This piece covers each end of a servo motor's stator iron, guides the coils and, at the rear end, carries a circuit board. One design serves both ends: 800 a year.

Datum: the stack's end face and axis, with a tooth at 0°. The iron has a 27 mm bore and twelve teeth 3.6 mm wide, with slots from 14.5 to 21.7 mm out and 2 mm mouths. Slot liners stand 1.2 mm out of it. The coils are wound tight in place, from 14.9 to 20.7 mm out; their heads rise to 3.2 mm at the inner end and 4.8 mm at the outer. The board is 45 mm across and 1.6 mm thick, lies 6.5 mm up, and has 1.4 mm notches at radius 21.7 mm, at 30°, 180° and 270°. A metal bore of 46.2 mm surrounds everything. Windings may reach 130 °C.

The wire pulls hard on hot plastic, so I choose flame-retardant PA6 with 30% glass. It is injection-moulded and parted on the flat face that lies on the stack.

A 1.2 mm plate repeats the slots, flush with the liners that key it. Its 27.3 mm bore stays just behind the iron's. Each tooth has two posts, 3.4 mm wide. The inner one is 4.5 mm high and the outer one 6.5 mm, so both stand above the coil head beside them. The outer posts also set the board's height. All posts taper by 0.75° to leave the mould.

Three 1.1 mm pegs enter the board's notches. They are 1.4 mm high and stay below its top face, and their uneven spacing lets the board fit only one way.

The rim is 45.6 mm across, with one flat 22.5 mm from the axis for the gate. That leaves 0.6 mm to the metal bore, enough for a 0.5 mm gate mark.

The model, in build123d:

```python
"""End insulator."""

from math import cos, radians, sin, tan
from build123d import *

TEETH = 12
STATOR_BORE = 27
TOOTH_W, SLOT_MOUTH, SLOT_TOP, SLOT_BOTTOM, SLOT_R = 3.6, 2, 14.5, 21.7, 0.5
HALF_PITCH = 180 / TEETH
CAP_D, CAP_BORE, CAP_T, CAP_DRAFT = 45.6, 27.3, 1.2, 0.75  # end insulators
POST_W, OUTER_POST, INNER_POST = 3.4, (20.9, 22.5, 6.5), (13.75, 14.8, 4.5)  # from, to, height
PEG_D, PEG_H, PEG_R, PEG_ANGLES = 1.1, 1.4, 21.7, (30, 180, 270)
GATE_FLAT = OUTER_POST[1]  # on the rim behind a tooth: it keeps the gate's vestige clear of the metal bore around the piece


def polar(radius, angle, across=0):
    a = radians(angle)
    return radius * cos(a) - across * sin(a), radius * sin(a) + across * cos(a)


def slot_corners(inset=0):
    """The corners of a stator slot that lies along X, from one side of its mouth round to the other."""
    top, bottom = SLOT_TOP + inset, SLOT_BOTTOM - inset
    flank = [(v, v * tan(radians(HALF_PITCH)) - (TOOTH_W / 2 + inset) / cos(radians(HALF_PITCH))) for v in (top, bottom)]
    side = [(top, SLOT_MOUTH / 2), *flank]
    return [(v, -w) for v, w in side] + side[::-1]


def slotted_ring(outside, bore):
    corners, inner = slot_corners(), STATOR_BORE / 2 - 1
    with BuildSketch() as slot:
        with BuildLine():
            FilletPolyline(*corners, radius=SLOT_R)
            Polyline(corners[-1], (inner, SLOT_MOUTH / 2), (inner, -SLOT_MOUTH / 2), corners[0])
        make_face()
    with BuildSketch() as ring:
        Circle(outside / 2)
        Circle(bore / 2, mode=Mode.SUBTRACT)
        with PolarLocations(0, TEETH, HALF_PITCH):
            add(slot.sketch, mode=Mode.SUBTRACT)
    return ring.sketch


with BuildPart() as insulator:
    extrude(slotted_ring(CAP_D, CAP_BORE), CAP_T)
    split(bisect_by=Plane.YZ.offset(GATE_FLAT), keep=Keep.BOTTOM)
    for inner, outer, height in (INNER_POST, OUTER_POST):
        with BuildSketch(Plane.XY.offset(CAP_T)):
            with PolarLocations((inner + outer) / 2, TEETH):
                Rectangle(outer - inner, POST_W)
        extrude(amount=height - CAP_T, taper=CAP_DRAFT)
    with BuildSketch(Plane.XY.offset(OUTER_POST[2])):
        with Locations(*[polar(PEG_R, a) for a in PEG_ANGLES]):
            Circle(PEG_D / 2)
    extrude(amount=PEG_H, taper=CAP_DRAFT)

result = insulator.part
```
